The telescopic forks of a pallet crane slide on small rollers. Each roller on the fixed part of the fork needs something to hold it to its plate.

- Plate: steel, 15.88 mm thick, threaded M15 × 1 right through. A chain pulley runs close behind, so nothing may stick out there.
- Roller: 15 mm bore, 19 wide, 35 outside. Its inner ring, 25 in diameter, must be clamped; its outer ring must turn.
- Shim rings, 0 to 3 mm in all, go between roller and plate.
- The sliding beam's web passes in front of the roller, and the part must guide it sideways. The shims are chosen to leave 0.2 to 0.4 mm.
- Roller load: up to 7.2 kN, across the axis.
- 24 a crane, 960 a year.

A screwed pin does three jobs: it carries the roller, clamps its ring and guides the slide. The shank is 15 mm in diameter and 34.88 long, exactly roller plus plate. Without a shim its tail ends flush with the plate's back; with 3 mm of shims it still has 12.9 mm of thread.

The thickest shims set the stress. The load then acts 12.5 mm from the plate: 7.2 × 12.5 = 90 N m. At the thread's root, less the socket, the modulus is 220 mm³, giving about 410 MPa. That is well over the yield of plain C45, about 305 MPa when normalised, so the pin is 42CrMo4, turned from bar bought quenched and tempered, which yields at about 750 MPa. Soft-annealed bar won't do.

The head is 23.5 mm across, so it bears on the inner ring and clears the outer one. It is only 2.5 high and bevelled, so the web can't catch on an edge. The 8 mm hexagon goes right through, so it can be drilled and broached.

The model, in CadQuery:

```python
"""Base pin. Even without a shim its tail stays inside the plate, clear of the chain pulley."""

import cadquery as cq

T16 = 15.88
BASE_T = T16
CAM_BORE = 15
CAM_L = 19
PIN_HEAD = (23.5, 2.5)
PIN_KEY = 8


def roller_pin_profile(plate):
    r, head, end = CAM_BORE / 2, PIN_HEAD[0] / 2, -CAM_L - plate
    return [(0, end), (r - 0.7, end), (r, end + 0.7), (r, 0), (head, 0), (head, 0.6), (head - 4, PIN_HEAD[1]), (0, PIN_HEAD[1])]


plate = BASE_T

key = (
    cq.Workplane("XY")
    .transformed(rotate=(0, 0, 30))
    .polygon(6, PIN_KEY, circumscribed=True)
    .extrude(CAM_L + plate, both=True)
)

result = (
    cq.Workplane("XZ")
    .polyline(roller_pin_profile(plate))
    .close()
    .revolve(360, (0, 0, 0), (0, 1, 0))
    .cut(key)
)
```
